Between two turning links of a surgical robot arm there is a 0.8 mm gap. It has to be closed against disinfectant and dust without adding noticeable drag, because the arm senses torque. A foam ring, 0.8 mm thick when free, is stuck to one side. Design what it presses against the other side.

- Running face: machined aluminium, flat and unbroken, from 61.5 mm radius, where a drive's flange ends, to 68 mm at the link's outer edge.
- Motion: up to 170° either way, at up to 140°/s.
- The piece is glued to the foam and turns with it.
- It mustn't show outside the links.
- Five gaps in each arm, 300 pieces a year.

Foam that rubs on metal would drag and wear, so a slippery skin has to do the rubbing. PTFE runs dry with very low friction, and at 140°/s the ring slides at only 0.17 m/s.

The ring is 0.2 mm thick. That leaves just under 0.6 mm for the 0.8 mm foam, which is squeezed by about a quarter and presses lightly all round. A thick ring would crush the foam and raise the drag.

Its radii are 64.5 and 67.7 mm. The inner edge stays 3 mm off the drive's flange, and the outer edge ends 0.3 mm inside the links. The ring is 3.2 mm wide with no joint, so it has no end to lift.

Glue doesn't hold on plain PTFE, so the film is bought etched on one side and laser-cut.

The part in build123d (millimetres):

```python
"""Link slide ring. It closes the running gap between two links, on an unbroken machined face; its back is etched for the glue."""

import math
from build123d import *

def tan(degrees):
    return math.tan(math.radians(degrees))


def drill(*families, over=0.0):
    """Cuts families of holes from the part that is being built; over: how far they begin above their mouths."""
    for h in families:
        r, core = h.d / 2, h.drill_d / 2
        mouth = [(h.sink[0] / 2, over), (h.sink[0] / 2, -h.sink[1]), (r, -h.sink[1])] if h.sink else [(h.cone / 2, over), (r, r - h.cone / 2)] if h.cone else [(r, over)]
        line = [(0, over), *mouth, (r, -h.depth)]
        if h.blind and core < r:
            line += [(core, -h.depth), (core, -h.drill_depth)]
        line.append((0, -h.drill_depth - h.blind * core * tan(31)))
        cutter = Solid.revolve(Face(Wire.make_polygon([(u, 0, v) for u, v in line])), 360, Axis.Z)
        add([p * cutter for p in h.places], mode=Mode.SUBTRACT)


def chamfered(outline):
    """An outline of (r, z) and (r, z, chamfer) corners as plain points."""
    points = []
    for before, corner, after in zip(outline[-1:] + outline[:-1], outline, outline[1:] + outline[:1]):
        size = corner[2] if len(corner) > 2 else 0
        for other in (before, after) if size else (corner,):
            share = size / math.dist(corner[:2], other[:2]) if size else 0
            points.append(tuple(round(c + (o - c) * share, 4) for c, o in zip(corner[:2], other[:2])))
    return [p for p, q in zip(points, points[1:] + points[:1]) if p != q]


def turned(outline, *holes):
    """A piece revolved about Z, with its holes."""
    with BuildPart() as piece:
        with BuildSketch(Plane.XZ):
            Polygon(*chamfered(outline), align=None)
        revolve(axis=Axis.Z)
        drill(*holes)
    return piece.part


def sleeve(r0, r1, z0, z1, edge=0.0):
    return [(r0, z0, edge if r0 else 0), (r1, z0, edge), (r1, z1, edge), (r0, z1, edge if r0 else 0)]


SLIDE_RING_T = 0.2
LINK_SEAL = (64.5, 67.7)
radii = LINK_SEAL

result = turned(sleeve(*radii, 0, SLIDE_RING_T))
```
